An outdoor electric carrier has a closed, welded steel hull. This part closes its underside between the two end walls.

Datum: the middle of the floor, x across, y along.

- Side walls: inner faces at x = ±417 mm, welded tight to this part.
- End walls: their lower edges meet it flush at y = ±520 mm, also welded tight.
- Two cross members, 40 mm wide, lie on it at y = ±187 mm over the full width and part it into three bays.
- Chains that are oiled in place run lengthwise through all three bays, between x = 302 and 417 mm on both sides. In the middle bay a motor stand parts them from the centre, but leaves about 155 mm open beside one cross member.
- Water and oil must drain from every bay. Stock plugs fit 16 mm holes.
- Motor stands, upright tubes and studs are welded on top.
- Mass at most 23 kg.
- Mud and stones from below.
- 60 a year.

The floor has to close a large opening, take tight seams on all four edges and stay under 23 kg.

It is one flat piece of S235, 834 x 1040 x 3 mm, cut by laser. That weighs 834 × 1040 × 3 × 7.85e-6 = 20.4 kg; 4 mm would weigh 27 kg and break the limit. Thinner sheet would be lighter, but it would pull further out of flat along 3.7 m of seam. No bends are needed, because the end walls come round to meet it in its own plane.

Five 16 mm drain holes serve the three bays. One is in the centre of the middle bay. The other four, at x = ±360 and y = ±250 mm, lie midway across the chains' channels in the outer bays, where the oil drips. What drips in the middle bay has to run past the open end of the motor stand to the centre hole. Their edges are 35 mm clear of the cross members, so the weld seams stay whole.

The model, in build123d:

```python
"""Floor."""

from build123d import *

HALF_WIDTH = 420
SKIN_T = 3
SIDE_T = 3
FLOOR_HALF = 520  # the end walls wrap under the hull to this seam
DRAIN_HOLE = 16
CHAIN_DRAIN = (360, 250)
INNER_HALF = HALF_WIDTH - SIDE_T


def grid(dx, dy, at=(0, 0)):
    """Corners of a rectangle of holes, or the two ends of a row."""
    return [(at[0] + x, at[1] + y) for x in sorted({-dx / 2, dx / 2}) for y in sorted({-dy / 2, dy / 2})]


FLOOR_DRAINS = [(0, 0)] + grid(2 * CHAIN_DRAIN[0], 2 * CHAIN_DRAIN[1])


def circles(points, diameter, plane=Plane.XY):
    with BuildSketch(plane) as holes:
        with Locations(*points):
            Circle(diameter / 2)
    return holes.sketch


with BuildPart() as floor:
    with BuildSketch():
        Rectangle(2 * INNER_HALF, 2 * FLOOR_HALF)
        add(circles(FLOOR_DRAINS, DRAIN_HOLE), mode=Mode.SUBTRACT)
    extrude(amount=SKIN_T)

result = floor.part
```
